Two fuse holders and a charging socket have to face upward in the robot's open front corner, where a hand reaches them beside the laptop. Design what holds them; one a year.

It stands on two M3 hexagon posts, 5.5 mm over flats. Take the first post's axis as datum: the second is 60 mm to the right, in line. The holders and the socket each have an M12 neck, 12 mm long or more, and a nut 14 mm over flats below. The fuse caps are 14.5 mm across and are turned by hand; the socket's flange is 13.8 mm. The bodies hang up to 30 mm below.

On the left, the sensor head's servo ends 8.6 mm from the first post's axis, level with the posts' tops. The laptop's edge is 23 mm behind the posts. Ahead there is 35 mm of room. Pushing in the charger's plug brings about 30 N. Dry, indoors.

Three panel-mounted parts in a row on two posts ask for a flat plate. I laser-cut it from 2 mm aluminium 5052, 70 x 24 mm, with 3 mm corners.

The three 12.2 mm holes are 20 mm apart, which leaves 5.5 mm between the fuse caps for fingertips. I set the row 9 mm ahead of the posts. In line with them, the socket's nut would strike the second post; like this it clears that post by about 0.8 mm. The post holes are 3.4 mm.

The plate ends 5 mm beyond the first post, 3.6 mm short of the servo.

A 30 N push at mid-span gives 30 x 60 / 4 = 450 N mm. Across the middle hole, 11.8 mm of width is left, or 7.9 mm³, and the stress is 57 MPa. That is low for 5052, so the plate needs no bent edge.

CAD program (CadQuery, mm):

```python
"""Fuse plate.

x points to the rear, y to the right, z up from the posts' tops; the first post's axis lies at x = -144, y = 46.
"""

import cadquery as cq

CLEAR = {1.6: 1.8, 2: 2.2, 2.5: 2.7, 3: 3.4, 4: 4.5}
FUSE_PLATE, FUSE_PLATE_T, FUSE_POSTS = (-163, -139, 41, 111), 2, [(-144, 46), (-144, 106)]  # fuses and charge socket face up, beside the laptop
FUSES_AT, CHARGE_AT = [(-153, 58), (-153, 78)], (-153, 98)
NECK_HOLE = 12.2

x0, x1, y0, y1 = FUSE_PLATE

result = (
    cq.Workplane("XY")
    .box(x1 - x0, y1 - y0, FUSE_PLATE_T, centered=False)
    .translate((x0, y0, 0))
    .edges("|Z")
    .fillet(3)
    .faces(">Z")
    .workplane(origin=(0, 0, FUSE_PLATE_T))
    .pushPoints([*FUSES_AT, CHARGE_AT])
    .hole(NECK_HOLE)
    .pushPoints(FUSE_POSTS)
    .hole(CLEAR[3])
)
```
